- Closes the hatch over a generator's 400 V output bars, on an outside wall. An electrician opens it to connect the load; nobody else should, so it must need a tool.
- Datum: the middle of the opening's lower edge.
- Opening: 250 wide, 232 high.
- Four M6 threads at ±142, at 11 and 227 high. Their steel seats stand 4 proud of the wall, and a soft gasket 6 thick lies round the opening.
- Another plate begins 16 below the opening; the two must not touch.
- The cover must be earthed through its fixings.
- Driving rain, sun. 300 a year.

A flat plate is enough if it stays flat between its bolts, because the gasket has to be squeezed evenly from 6 to 4. The bolts are up to 284 apart, so I choose 3 mm DC01 rather than a thinner sheet with folded edges; it also saves the folding.

The outline is 310 × 266 with 5 mm corners. It laps the opening by 30 at each side, where the bolts are, by 20 at the top and by 14 at the bottom. That leaves 2 mm to the plate below. Four 6.6 mm holes take M6 hexagon bolts, which need a spanner. The bolts pull the plate onto the steel seats, so the squeeze doesn't depend on how hard they are tightened. The powder coat is masked round the holes, and the bolts earth the cover through bare metal.

The part in CadQuery (millimetres):

```python
"""Outlet cover. y is up and z points out of the wall; the origin is the middle of the plate's back, 119 above the middle of the opening's lower edge and 4 off the wall."""

import cadquery as cq

CLEAR = {4: 4.5, 5: 5.5, 6: 6.6, 8: 9, 10: 11, 12: 13.5}  # clearance holes, ISO 273 medium
COVER_W = 310
COVER_H = 266
COVER_T = 3
COVER_SCREWS = (284, 216)

w = COVER_W
h = COVER_H
t = COVER_T
r = 5
hole = CLEAR[6]

result = (
    cq.Workplane("XY")
    .box(w, h, t, centered=(True, True, False))
    .edges("|Z")
    .fillet(r)
    .faces(">Z")
    .workplane(origin=(0, 0, t))
    .rarray(*COVER_SCREWS, 2, 2)
    .hole(hole)
)
```
